- Closes the round opening under the base of a small robot arm. It keeps fingers and dust out and cables in, and comes off when the cables are serviced.
- Datum: centre of the opening, on the face that the base stands on.
- The opening is 120 mm across. Round it lies a recess 137 mm across and 4 mm deep.
- The recess floor has four M3 threads on a 126 mm circle, at 40°, 115°, 245° and 320°.
- Nothing may stand below the base, which is bolted flat to a machine plate.
- Load: only loose cables resting on it.
- Indoors, dry.
- 400 a year.

The plate carries almost nothing, so the 4 mm recess decides its thickness. An M3 button head is 1.65 mm high. With 2 mm of plate, 2 mm remains below it, and the heads stay 0.35 mm clear of the machine plate.

I cut it by laser from 5052 aluminium sheet. It is a flat disc with four holes, so it needs no tool and no second operation beyond deburring and paint.

The disc is 136 mm across, 0.5 mm smaller all round than the recess, and drops in without fitting. The 3.4 mm holes sit on the 126 mm circle and leave 3.3 mm of metal to the rim. Their uneven angles repeat when the disc is turned over, so either face can look down.

The model, in FreeCAD:

```python
"""Bottom plate. z = 0 is its lower face, which lies 2 mm above the face that the base stands on."""

import math
import FreeCAD as App
import Part
from FreeCAD import Vector

CLEAR = {2: 2.4, 2.5: 2.9, 3: 3.4, 4: 4.5, 5: 5.5, 6: 6.6, 8: 9}
BOTTOM_D, BOTTOM_T, BOTTOM_PCD = 136, 2, 126


def polar(r, degrees, x=0, y=0):
    return x + r * math.cos(math.radians(degrees)), y + r * math.sin(math.radians(degrees))


BOTTOM_HOLES = [polar(BOTTOM_PCD / 2, a) for a in (40, 115, 245, 320)]

plate = Part.makeCylinder(BOTTOM_D / 2, BOTTOM_T)
plate = plate.cut([Part.makeCylinder(CLEAR[3] / 2, BOTTOM_T, Vector(x, y, 0)) for x, y in BOTTOM_HOLES])

result = plate
Part.show(result)
```
